In a hand-held mirror's retracting reel, this spool winds in a 0.8 mm cord and houses the spring that turns it. Heights are from its underside. It runs on a fixed post, 5 mm at the foot and tapering half a degree a side, in a round case of 18.3 mm inside radius at the bottom, with a flat bay about 6 mm wide at the eyelet, 18.8 mm from the axis. The cord must travel 350 to 400 mm and leaves through an eyelet 19.65 mm from the axis, 3.8 mm up. Its inner end has a 2.2 mm knot, which takes a 50 N tug at full travel. The spring is a coil of 5 mm wide strip, 10.1 mm in outer radius; it ends in an outward hook with a 1.2 mm gap and a 1.5 mm leg at 11.3 mm radius, and pulls with up to 16 N·mm. A lid 27.7 mm across and 1.1 mm thick closes the top, with its underside 6.6 mm up; its 5.1 mm bore is the spool's second bearing on the post. Before the case is shut, the spool is turned five times from above to load the spring. Yearly need: 50,000.

Acetal slides well on a plastic post, and moulding makes the whole shape in one shot, with two side slides for the cord's channel.

The drum is 30 mm across. Four turns at the cord's 15.4 mm radius take 387 mm, and the last part turn brings the travel to about 395 mm. They lie in one layer in a 5.5 mm channel, so the lever stays constant. The flanges reach 35.6 mm, which leaves 0.5 to 0.7 mm to the case's round wall, less than the cord's thickness. In the bay at the eyelet the gap is over 1 mm, so a slack cord could slip past a flange there; only the spring's pull keeps it taut.

Inside, a 0.9 mm wall parts the spring's chamber from a 2.5 mm groove for the knot, so the coils and the knot can't foul. The spring hooks round this wall through a slit open to the top. The knot bears on the drum behind a 1 mm hole. The wall's top also seats the lid, whose rim presses into the 27.6 mm drum.

The 5.2 mm bore gives 0.2 mm of running play. Two 1.2 mm holes in the upper flange take a pin key for winding the spring.

CAD program (FreeCAD, mm):

```python
"""Spool. A thin wall parts the spring's chamber from the groove inside the drum, in which the cord's knot and the spring's hook lie."""

from math import radians, tan

import FreeCAD as App
import Part
from FreeCAD import Vector

DRAFT, INNER_ROUND, LEAD_IN = 1, 0.3, 0.3  # of the mouldings
FLANGE_D, FLANGE_T, FLANGE_RIM, CHANNEL_W = 35.6, 1.1, 0.95, 5.5
DRUM_D, DRUM_WALL, KNOT_ROOM, CHAMBER_WALL, HOOK_SLIT = 30, 1.2, 2.5, 0.9, 1.2
SPOOL_BORE = 5.2
WINDING_D, WINDING_R = 1.2, 16.3  # holes in the upper flange for the pin key that winds and holds the preload
CORD_HOLE = 1
STRIP_T = 0.15
HOOK_R = 4.5 * STRIP_T
POCKET_D = 2.6
LID_Z = FLANGE_T + CHANNEL_W
SPOOL_H = LID_Z + FLANGE_T
CORD_HOLE_Z = LID_Z - POCKET_D / 2
DRUM_IN = DRUM_D / 2 - DRUM_WALL
CHAMBER_R = DRUM_IN - KNOT_ROOM - CHAMBER_WALL


def cord_hole():
    return Part.makeCylinder(CORD_HOLE / 2, DRUM_WALL + 1, Vector(0, DRUM_IN - 0.5, CORD_HOLE_Z), Vector(0, 1, 0))


def winding_holes():
    return [Part.makeCylinder(WINDING_D / 2, FLANGE_T, Vector(x, 0, LID_Z)) for x in (-WINDING_R, WINDING_R)]


def hook_slit():
    depth = CHANNEL_W - INNER_ROUND
    origin = Vector(-CHAMBER_R - CHAMBER_WALL / 2, HOOK_R - (STRIP_T + CHAMBER_WALL) / 2 - 0.02, LID_Z - depth)
    wall_end = Part.makeCylinder(CHAMBER_WALL / 2, depth, origin)
    slit = Part.makeBox(2 * CHAMBER_WALL, HOOK_SLIT + CHAMBER_WALL / 2, depth, origin - Vector(CHAMBER_WALL, 0, 0))
    return slit.cut(wall_end)


def is_rounded(edge):
    if not isinstance(edge.Curve, Part.Circle):
        return False
    r, z = edge.Curve.Radius, edge.Curve.Center.z
    return bore + LEAD_IN < r < flange - LEAD_IN and (0 < z < CORD_HOLE_Z or abs(r - drum) < 1e-6)


bore, drum, flange, lean = SPOOL_BORE / 2, DRUM_D / 2, FLANGE_D / 2, CHANNEL_W * tan(radians(DRAFT / 2))
wall = CHAMBER_R + CHAMBER_WALL
points = [
    (bore + LEAD_IN, 0), (flange, 0), (flange, FLANGE_RIM), (drum, FLANGE_T), (drum, LID_Z), (flange, SPOOL_H - FLANGE_RIM),
    (flange, SPOOL_H), (DRUM_IN, SPOOL_H), (DRUM_IN, LID_Z), (DRUM_IN - lean, FLANGE_T), (wall + lean, FLANGE_T), (wall, LID_Z),
    (CHAMBER_R, LID_Z), (CHAMBER_R - lean, FLANGE_T), (bore, FLANGE_T), (bore, LEAD_IN),
]
profile = Part.Face(Part.makePolygon([Vector(x, 0, z) for x, z in points + points[:1]]))
spool = profile.revolve(Vector(0, 0, 0), Vector(0, 0, 1), 360)
spool = spool.makeFillet(INNER_ROUND, [edge for edge in spool.Edges if is_rounded(edge)])
for tool in [hook_slit(), cord_hole()] + winding_holes():
    spool = spool.cut(tool)

result = spool
Part.show(result)
```
